- Joins the two levers of a pair of pruning shears; the upper lever swings 61° on it at every cut.
- From the underside of the head down, it passes:
  - the swinging lever, 5.5 mm thick, bore 8 mm;
  - the second lever, 5.5 mm thick, with a square hole of 6.3 mm, corners 1.2 mm;
  - a 1.6 mm washer and an M6 lock nut up to 7 mm high.
- The nut sets how closely the levers' faces run, and cutting must not undo it. The owner has one spanner for the nut and nothing for the head.
- Load: 1,600 N across the axis, where the levers meet.
- Sap and rain, with a film of oil.
- 50,000 a year.

Since the head gets no tool, the second lever has to hold the bolt. A 6.2 mm square does this. Its rounded corners measure under 7.8 mm across, so it passes through the 8 mm bore.

The swinging lever runs on a plain journal of 7.95 mm, with 0.05 mm of play. The journal is 4.8 mm long, 0.7 mm less than the lever, so the nut pulls the two faces together and not against the end of the journal. The weakest section where the levers meet is the square, at 1,600 N / 37 mm² = 43 MPa in shear.

The M6 end brings the length to 21 mm, which puts at least 1.4 mm of thread beyond the nut. The 12 mm head is a low cone 3.3 mm high, with no slot to catch dirt.

I cold head it in 23MnB4 steel, roll the thread, harden it to 35 HRC, grind the journal, and plate it with nickel and chrome against rust.

The model, in CadQuery:

```python
"""Pivot bolt."""

import cadquery as cq

PLATE = 5.5
HEAD_D, HEAD_TOP_D, HEAD_H, HEAD_RIM = 12, 7.6, 3.3, 0.8
PIVOT_D = 8
PIVOT_PLAY = 0.05
JOURNAL_L = PLATE - 0.7
KEY = 6.2
KEY_CORNER = 1.2
KEY_L = 5
THREAD, BOLT_L, BOLT_POINT = 6, 21, 0.6  # M6 x 1

head = (
    cq.Workplane("XZ")
    .polyline([
        (0, 0),
        (HEAD_D / 2, 0),
        (HEAD_D / 2, HEAD_RIM),
        (HEAD_TOP_D / 2, HEAD_H),
        (0, HEAD_H),
    ])
    .close()
    .revolve(360, (0, 0), (0, 1))
)
journal = cq.Workplane("XY").circle((PIVOT_D - PIVOT_PLAY) / 2).extrude(-JOURNAL_L)
key = (
    cq.Workplane("XY", origin=(0, 0, -JOURNAL_L))
    .rect(KEY, KEY)
    .extrude(-KEY_L)
    .edges("|Z")
    .fillet(KEY_CORNER)
)
shank = (
    cq.Workplane("XY")
    .circle(THREAD / 2)
    .extrude(-BOLT_L)
    .faces("<Z")
    .edges()
    .chamfer(BOLT_POINT)
)

result = head.union(journal).union(key).union(shank)
```
